- One of two upright side walls, the backbone of a bin-carrying robot; 200 a year.
- Datum: y forward from the base's middle, z above ground. Outer face 135 mm right of centre.
- Suspension tube, 38.1 mm, crosses at y 105, z 64: 1,430 N up.
- Stop beam, 19 mm square, crosses at y 285, z 123.5: 1,010 N up when a drive wheel hangs in a hollow.
- Ahead of y 230 a front castor's wheel swings under the wall, up to z 78.
- Rear castor channel, 76 wide, centred at y −325; its web's top is at z 102.7: 730 N up while a full bin comes aboard.
- Roof plate: underside z 310, y −312 to 302.
- A scanner needs a free slot ahead of y 66, up to z 196. The slot's floor panel lies at z 148, with M6 screws 118 mm from centre at y 100 and 195.
- Leads pass through 40 mm grommets at (−22, 216) and (−233, 192).
- A floor at z 42, cross walls at y −280, −185, 65 and 289 and a spring's bracket at (−104, 142) meet it. Outside, in line with each cross wall, a rib for the deck's overhang meets it too, with its tenon at z 290.
- Inside the wall is the battery's bay, which must be kept from the drive wheel's splash outside.
- No large welding jig.

One laser-cut S355 sheet, 2.28 mm thick, takes floor, cross walls, ribs, tube and beam in matching slots and holes, so the frame lines itself up without a jig. Tenons on its top and tail locate the roof plate and the castor channel.

The scanner's slot splits the front into two arms. The slot's root is cut 2 mm back, on to the edge of the cross wall at y 65, and both its corners are rounded to 2 mm. At that root the lower arm is 103 mm deep: the stop beam's 1,010 N at 219 mm gives 221 N m and 55 MPa. So small a radius raises this about 3.4 times at the corner, to some 190 MPa. That is in compression, since the load closes the slot, and S355 yields at 355 MPa.

A half round over the slot's whole height would spare the corners more. But with its 27 mm radius it would reach 25 mm behind the cross wall, and leave a hole 55 mm high between the battery's bay and the drive wheel's splash. The 2 mm cut ends 0.3 mm short of the cross wall's back, so it opens no hole, and it frees the rear end of the lower arm's fold. The cross wall isn't welded to this one from z 130 to 205, to spare the corners: a bead of sealant in the bay's corner, laid after painting, closes the joint there.

Ahead of y 205 the lower arm is only 36 mm deep below its bend. Its upper edge is folded inward as a 28 mm ledge, which stiffens it and also seats the floor panel on two clinch nuts. There 1,010 N at 80 mm gives 81 N m, about 77 MPa with the ledge counted.

The tail slopes down to the castor channel and stands inside it.

The part in build123d (millimetres):

```python
"""Right wall. The frame's backbone: it stands in the rear castors' beam and forks round the front slot, with a ledge for the apron, the slot's floor panel."""

import math
from build123d import *

THIN = 1.21
MEDIUM = 1.9
FRAME_T = 2.28
HEAVY = 2.66
BEND_R = {MEDIUM: 2, FRAME_T: 2.5, HEAVY: 3}  # inside radius for each thickness
CLINCH_HOLE = {4: 5.4, 5: 6.4, 6: 8.7}
GAP = 0.3
WELD_GAP, WELD_LAND = 0.1, 4
DECK_Z = 317
DECK_T = 4.76
UNDER_DECK = DECK_Z - DECK_T
SLOT_Y = 67
SLOT_TOP = 195
CEILING_TOP = SLOT_TOP + THIN
APRON_TOP = 150
APRON_UNDER = APRON_TOP - MEDIUM
APRON_SCREWS = [(x, y) for x in (118, -118) for y in (100, 195)]
SIDE_STOP_Y = -233
SIDE_STOP_Z = 192
TUB_X = 135
TUB_Z = 42
LEDGE_W = 28
TUB_REAR = -312
TUB_FRONT = 302
TUB_FLOOR = TUB_Z + FRAME_T
UNDER_TOP = UNDER_DECK - FRAME_T
CROSS_Y, END_Y = (-185, SLOT_Y - THIN - FRAME_T / 2), (-280, 289)
FLOOR_FRONT, PRONG_Y, PRONG_Z, TAIL_Z = 130, (205, 305), 105, 185  # the walls rise over the front castors, and slope down to the rear beam
TENON_W, TENON_L, TENON_PLAY = 20, FRAME_T - GAP, 0.2  # laser-cut tenons and slots hold the frame's pieces for welding
FLOOR_TENON_Y, TOP_TENON_Y, LOW_TENON_Z, WEB_TENON_Z, RIB_TENON_Z = (-230, -100, 30), (-294, 260), 70, 260, 290
GROMMET_HOLE = 40
REAR_CASTOR = (205, -325)  # as far back as it can swivel inside the cover
CASTOR_H = 100
CASTOR_HOLES = (73, 45)
BEAM_W = 76
BEAM_H = 32
WHEEL_D = 165
AXLE_Y = -22
AXLE_Z = WHEEL_D / 2
AXLE_FLATS = 22
ARM_W = 35
ARM_AXLE = 127
ARM_CASTOR = 180
ARM_SPRING = 210
TAIL_H = 15.5
ARM_BUMP = 5
ARM_DIVE = 1
PIVOT_Y, PIVOT_Z = AXLE_Y + ARM_AXLE, 64
PIVOT_TUBE_D = 1.5 * IN
PIVOT_TUBE_X = TUB_X + 1
PIN_COLLAR = (37.7, 3)
BUSH_FLANGE = (39, 3.5)
CASTOR_BUSH_L = 32
SHIM = (35, 25, 1)
CASTOR_ARM_W = CASTOR_BUSH_L - BUSH_FLANGE[1]
PIN_X, PIN_L = PIVOT_TUBE_X + PIN_COLLAR[1], ARM_W + 2 * BUSH_FLANGE[1] + SHIM[2] + CASTOR_BUSH_L + GAP
CASTOR_ARM_X = PIN_X + PIN_L - (CASTOR_ARM_W + GAP) / 2
CLAMP_GAP = 1
CLAMP_Z = AXLE_Z - AXLE_FLATS / 2 + CLAMP_GAP - PIVOT_Z  # the arm's underside at the axle and the tail, over the pivot
CASTOR_PAD_T = 4.76
NOSE_Z = CASTOR_H + CASTOR_PAD_T - PIVOT_Z
FRONT_CASTOR = (CASTOR_ARM_X - CASTOR_HOLES[1] / 2, PIVOT_Y + ARM_CASTOR)
FRONT_BEAM = (3 / 4 * IN, 1.5, 2)
BUFFER = (42, 15, 6)
BUFFER_Z = round(PIVOT_Z + NOSE_Z + (ARM_CASTOR + BUFFER[1] / 2) * math.tan(math.radians(ARM_DIVE)), 1)
FRONT_BEAM_Z = BUFFER_Z + BUFFER[2] + FRONT_BEAM[0] / 2
SPRING_FITTED = 80
POCKET_DEEP = 7
SPRING_WASHER = (30, 17, 3)
SPRING_Z = PIVOT_Z + CLAMP_Z + TAIL_H - POCKET_DEEP + SPRING_WASHER[2]
SEAT_Z = SPRING_Z + SPRING_FITTED
SEAT_W = 56
SEAT_H = 44
_BUMP = math.radians(ARM_BUMP)
ROD_Y = PIVOT_Y - ARM_SPRING * math.cos(_BUMP)
BATTERY = (200, 220, 145)
PAD_T = 6
PAD_SQUEEZE = 2
BATTERY_Z = TUB_FLOOR + PAD_T - PAD_SQUEEZE
TRAY_TOP = BATTERY_Z + BATTERY[2] + PAD_T - PAD_SQUEEZE + MEDIUM
SERVO_PORT_Z = 17
LEAD_Z = TRAY_TOP + SERVO_PORT_Z


def grid(centre, pitch):
    """The corners of a hole pattern; a single pitch gives two holes along x."""
    dx, dy = pitch if isinstance(pitch, tuple) else (pitch, 0)
    return [(centre[0] + i * dx / 2, centre[1] + j * dy / 2) for i in (-1, 1) for j in ((-1, 1) if dy else (0,))]


def bent(path, t, plane):
    """The section of a bent sheet: one face follows the path, and the metal lies to the left of it."""
    points = [Vector(p) for p in path]
    ways = [(b - a).normalized() for a, b in zip(points, points[1:])]
    lefts = [Vector(-way.Y, way.X) for way in ways]
    other = [p + (a + b) * (t / (1 + a.dot(b))) for p, a, b in zip(points, [lefts[0], *lefts], [*lefts, lefts[-1]])]
    with BuildSketch(plane) as section:
        Polygon(*points, *reversed(other), align=None)
        for p, q, a, b in zip(points[1:], other[1:], ways, ways[1:]):
            inside, outside = (q, p) if a.cross(b).Z > 0 else (p, q)
            fillet(section.vertices().sort_by_distance(outside)[0], BEND_R[t] + t)
            fillet(section.vertices().sort_by_distance(inside)[0], BEND_R[t])
    return section.sketch


def across(y):
    """The upright plane at y, with sketch axes x and z; it faces the rear."""
    return Plane.XZ.offset(-y)


def along(x):
    """The upright plane at x, with sketch axes y and z; it faces right."""
    return Plane.YZ.offset(x)


slot, low, (knee, front) = SLOT_Y - THIN, TUB_Z - WELD_LAND, PRONG_Y
relief = APRON_UNDER - FRAME_T - BEND_R[FRAME_T] - 2
web, lip, beam = CASTOR_H + HEAVY, CASTOR_H + BEAM_H + GAP, REAR_CASTOR[1] + BEAM_W / 2 + WELD_GAP
tail, heel = (REAR_CASTOR[1] + way * (BEAM_W / 2 - HEAVY - WELD_GAP) for way in (-1, 1))
with BuildPart() as wall:
    with BuildSketch(along(TUB_X)):
        Polygon((beam, low), (FLOOR_FRONT + WELD_LAND, low), (knee, PRONG_Z), (front, PRONG_Z), (front, relief), (slot, relief), (slot, CEILING_TOP), (TUB_FRONT, CEILING_TOP),
                (TUB_FRONT, UNDER_TOP), (TUB_REAR, UNDER_TOP), (TUB_REAR, TAIL_Z), (tail, lip), (tail, web + WELD_LAND), (tail + WELD_LAND, web), (heel - WELD_LAND, web),
                (heel, web + WELD_LAND), (heel, lip), (beam, lip), align=None)
        with Locations(*[(y, UNDER_TOP) for y in TOP_TENON_Y], (REAR_CASTOR[1], web)):
            Rectangle(TENON_W, 2 * TENON_L)
        with Locations((slot, (relief + CEILING_TOP) / 2)):
            SlotOverall(CEILING_TOP - relief, 2 * (FRAME_T - GAP), rotation=90, mode=Mode.SUBTRACT)  # rounds the slot's root, and ends on the cross wall's edge to keep the battery's bay closed
        with Locations((AXLE_Y, LEAD_Z), (SIDE_STOP_Y, SIDE_STOP_Z)):
            Circle(GROMMET_HOLE / 2, mode=Mode.SUBTRACT)
        with Locations((PIVOT_Y, PIVOT_Z)):
            Circle((PIVOT_TUBE_D + TENON_PLAY) / 2, mode=Mode.SUBTRACT)
        with Locations((FRONT_CASTOR[1], FRONT_BEAM_Z)):
            RectangleRounded(FRONT_BEAM[0] + TENON_PLAY, FRONT_BEAM[0] + TENON_PLAY, FRONT_BEAM[2], mode=Mode.SUBTRACT)
        with Locations(*[(y, TUB_Z + FRAME_T / 2) for y in FLOOR_TENON_Y]):
            Rectangle(TENON_W + TENON_PLAY, FRAME_T + TENON_PLAY, mode=Mode.SUBTRACT)
        with Locations(*[(y, z) for y in CROSS_Y + END_Y for z in (WEB_TENON_Z, RIB_TENON_Z)], (END_Y[0], LOW_TENON_Z), (CROSS_Y[1], LOW_TENON_Z)):
            Rectangle(FRAME_T + TENON_PLAY, TENON_W + TENON_PLAY, mode=Mode.SUBTRACT)
        with Locations(*grid((ROD_Y, SEAT_Z - SEAT_H / 2), SEAT_W - HEAVY)):
            Rectangle(HEAVY + TENON_PLAY, TENON_W + TENON_PLAY, mode=Mode.SUBTRACT)
    extrude(amount=-FRAME_T)
    ledge = [(TUB_X, relief - 1), (TUB_X, APRON_UNDER), (TUB_X - LEDGE_W, APRON_UNDER)]
    extrude(bent(ledge, FRAME_T, across(front)), front - slot - WELD_GAP, dir=(0, -1, 0))
    with Locations(*[(x, y, APRON_UNDER) for x, y in APRON_SCREWS if x > 0]):
        Hole(CLINCH_HOLE[6] / 2, FRAME_T)

result = wall.part
```
